- Ties together the feet of the two uprights in an end frame of a pipe rack, and holds the frame to the floor.
- Datum: the floor, and the inner face of one upright. The other upright's face is 540 mm away. Both faces are 160 wide and at least 180 high.
- Floor: level concrete. The site uses 20 mm concrete screws with 30 mm hexagon heads, driven from above. Each clamps through a separate steel spacer tube, 34 mm outside, if the part is hollow.
- Load: a crane guide pushes the rack sideways with 2.7 kN at 5.3 m. With empty shelves, one frame may see 2.7 × 5.3 / 0.7 = 20 kN of uplift at one upright.
- Indoors, dusty.
- 80 a year.

The sill has to fill a 540 mm gap and pass uplift from an upright into the floor. A sawn length of S355 hollow section, 160 × 180 × 10, does both. Its 160 width matches the uprights, so the welds run along flush sides.

Two 22 mm holes go right through from top to bottom, 90 mm from each end. They give a 20 mm screw 2 mm of freedom and leave room for a socket beside the upright. They also keep the lever short: 20 kN at the upright's centre, 170 mm away, is 3.4 kN m, about 12 MPa at the holes.

Tightening on a hollow tube would dish its top wall, so the spacers stand inside, under the screw heads. They slide in from the open ends and are tacked in line with the holes before the frame is welded, because the uprights then close the sill and a spacer that has shifted is out of reach. The part needs only two square cuts and two drilled holes, and it is painted with its frame.

The model, in CadQuery:

```python
"""Rack sill. Z runs along it from one upright's inner face, and Y points up; the floor lies at Y = -90."""

import cadquery as cq

RACK_BEAM = (160, 180, 10)
TUBE_CORNER = 1.5  # outer corner radius, in walls
POST, BEAM_H, WALL = RACK_BEAM
ROW_W = 860
RUNG_L = ROW_W - 2 * POST
ANCHOR_HOLE = 22
ANCHOR_EDGE = 90


def tube(section, length):
    """A sawn length of hollow section along Z."""
    w, h, wall = section
    outer = cq.Workplane("XY").rect(w, h).extrude(length).edges("|Z").fillet(TUBE_CORNER * wall)
    bore = (
        cq.Workplane("XY")
        .rect(w - 2 * wall, h - 2 * wall)
        .extrude(length)
        .edges("|Z")
        .fillet((TUBE_CORNER - 1) * wall)
    )
    return outer.cut(bore)


def make_rack_sill():
    holes = (
        cq.Workplane("XZ", origin=(0, BEAM_H / 2, 0))
        .pushPoints([(0, z) for z in (ANCHOR_EDGE, RUNG_L - ANCHOR_EDGE)])
        .circle(ANCHOR_HOLE / 2)
        .extrude(BEAM_H)
    )
    return tube(RACK_BEAM, RUNG_L).cut(holes)


result = make_rack_sill()
```
